- Keeps a worm reducer from turning with the shaft it drives, under the table of a welding positioner.
- Datum: the reducer's output axis and its upper mounting face.
- Reducer: 60 mm spigot, 2.5 proud; four M6 holes on a 75 circle, at 45° to the axes.
- Two hexagon posts with M8 studs, 10 long, at y ±65. They stand on top of the plate: each is screwed into it first, and then held from above by a screw of its own. At y 65 the reducer's case lies 3 mm below the datum.
- A slip ring, 110 across and live with welding current, turns 11 mm above the datum.
- Live copper also lies beside it, from x 20 outward, 9 mm above the datum.
- Reaction: 110 N m at the peak. It also hangs about 7 kg of motor and gearing from the posts.
- 100 needed yearly.

Two posts 130 mm apart share the reaction: 110 / 0.13 = 846 N each. They need only a disc on the reducer and two arms.

I laser-cut it from 8 mm S235. That gives the M8 studs one diameter of thread, lets only 2 mm of them out below, and leaves 3 mm under the slip ring. No screw head may stand in that gap, so the four M6 screws are countersunk flush.

The arms are 20 wide, which keeps them 10 mm sideways from the live copper. Where an arm leaves the disc, the post's force acts on a lever of about 19 mm: 16 N m on an 8 × 20 section, about 30 MPa.

The disc is 95 across, 10 mm beyond the bolt circle all round. Its 60.4 mm bore fits over the reducer's spigot. The holes are drilled, countersunk and tapped in a jig, then the plate is zinc plated.

The part in FreeCAD (millimetres):

```python
"""Torque plate."""

import math
import FreeCAD as App
import Part
from FreeCAD import Vector

TAB_PLAY = 0.2  # all round the reducer's spigot in the bore
HOUSING_PCD = 130
POST_ANGLES = (90, 270)
TORQUE_PLATE_T = 8
TORQUE_ARM = 20
BIG_SPIGOT = 60
BIG_PCD = 75


def polar(r, degrees):
    return r * math.cos(math.radians(degrees)), r * math.sin(math.radians(degrees))


def circle_of(diameter, count, first=0):
    return [polar(diameter / 2, first + 360 * k / count) for k in range(count)]


POSTS = [polar(HOUSING_PCD / 2, a) for a in POST_ANGLES]
BIG_BOLTS = circle_of(BIG_PCD, 4, 45)
SINK_D = {6: 13.5, 8: 18}  # countersinks for ISO 10642

# outline: a disc with an arm to each side, drawn along x and turned to the posts
r = BIG_PCD / 2 + 10
w = TORQUE_ARM / 2
end = HOUSING_PCD / 2
root = math.sqrt(r**2 - w**2)  # where the arms leave the disc

outline = Part.Wire([
    Part.Arc(Vector(root, w, 0), Vector(0, r, 0), Vector(-root, w, 0)).toShape(),
    Part.LineSegment(Vector(-root, w, 0), Vector(-end, w, 0)).toShape(),
    Part.Arc(Vector(-end, w, 0), Vector(-end - w, 0, 0), Vector(-end, -w, 0)).toShape(),
    Part.LineSegment(Vector(-end, -w, 0), Vector(-root, -w, 0)).toShape(),
    Part.Arc(Vector(-root, -w, 0), Vector(0, -r, 0), Vector(root, -w, 0)).toShape(),
    Part.LineSegment(Vector(root, -w, 0), Vector(end, -w, 0)).toShape(),
    Part.Arc(Vector(end, -w, 0), Vector(end + w, 0, 0), Vector(end, w, 0)).toShape(),
    Part.LineSegment(Vector(end, w, 0), Vector(root, w, 0)).toShape(),
])
plate = Part.Face(outline).extrude(Vector(0, 0, TORQUE_PLATE_T))
plate.rotate(Vector(0, 0, 0), Vector(0, 0, 1), POST_ANGLES[0])

plate = plate.cut(Part.makeCylinder(BIG_SPIGOT / 2 + TAB_PLAY, TORQUE_PLATE_T))
for x, y in POSTS:
    plate = plate.cut(Part.makeCylinder(8 / 2, TORQUE_PLATE_T, Vector(x, y, 0)))  # M8

sink_depth = (SINK_D[6] - 6.6) / 2  # 90 degree countersink
for x, y in BIG_BOLTS:
    plate = plate.cut(Part.makeCylinder(6.6 / 2, TORQUE_PLATE_T, Vector(x, y, 0)))
    plate = plate.cut(Part.makeCone(6.6 / 2, SINK_D[6] / 2, sink_depth, Vector(x, y, TORQUE_PLATE_T - sink_depth)))

result = plate
Part.show(result)
```
